The roof of a bench instrument comes off for service. Four identical tabs inside the housing carry it, and this is the part to design.

The housing's side wall is 1.2 mm steel sheet, and the tab joins its inner face for good, before painting. The roof is also 1.2 mm thick and must end flush with the wall's top edge. Its M3 screw comes from above, 10.8 mm in from the wall's inner face, and is undone at every service.

The roof weighs about 0.45 kg, so each tab carries little more than 1 N. The pump is lifted out between the tabs: stay within 23 mm of the wall. Downward there are 35 mm free.

With four in each instrument and 300 instruments a year, we need 1,200.

The tab must turn a thin upright wall into a level seat with a lasting thread. A small angle does that: 1.2 mm steel DC01, laser cut and bent once. It is the same kind of steel sheet as the wall, so the two can be spot-welded and then powder coated together.

Both legs are 18 mm long and the tab is 30 mm wide, which gives the upright leg room for two spot welds side by side. The level leg sits 1.2 mm below the wall's top edge, so the roof ends flush. It reaches 18 mm inward and leaves 5 mm of the permitted room unused.

A thread cut in 1.2 mm sheet would have little more than two turns of M3 and would soon strip. The level leg therefore has a 4.2 mm hole for a clinch nut, 10.8 mm from the wall. That leaves the nut on flat metal, clear of the bend. The nut is pressed in before welding and plugged during coating.

The model, in build123d:

```python
"""Roof tab.

The origin is the middle of the screw hole, on the level leg's top face: 1.2 below the wall's top edge.
The wall's inner face is at x = 10.8, and z points up.
"""

from build123d import *

UP = (0, 0, 1)
BELOW = (Align.CENTER, Align.CENTER, Align.MAX)
CUT, SIDES = Mode.SUBTRACT, (-1, 1)


def pairs(x, *others):
    return [(side * x, other) for side in SIDES for other in others]


WIDTH = 200
SHEET = 1.2
ROOF_SCREWS = pairs(88, -42, 122)
TAB_W = 30
TAB_LEG = 18
CLINCH_HOLE = 4.2


def facing(way, points):
    return [Plane(point, z_dir=way).location for point in points]


def drilled(way, points, d, depth):
    with Locations(*facing(way, points)):
        Cylinder(d / 2, depth, align=BELOW, mode=CUT)


TAB_X = WIDTH / 2 - SHEET - ROOF_SCREWS[-1][0]

with BuildPart() as tab:
    with BuildSketch(Plane.XZ) as angle:
        with Locations((TAB_X, 0)):
            RectangleRounded(2 * TAB_LEG, 2 * TAB_LEG, 2 * SHEET, align=Align.MAX)
        offset(angle.sketch_local, -SHEET, mode=CUT)
        with Locations((TAB_X, 0)):
            Rectangle(TAB_LEG, TAB_LEG, align=Align.MAX, mode=Mode.INTERSECT)
    extrude(amount=TAB_W / 2, both=True)
    drilled(UP, [(0, 0, 0)], CLINCH_HOLE, SHEET)

result = tab.part
```
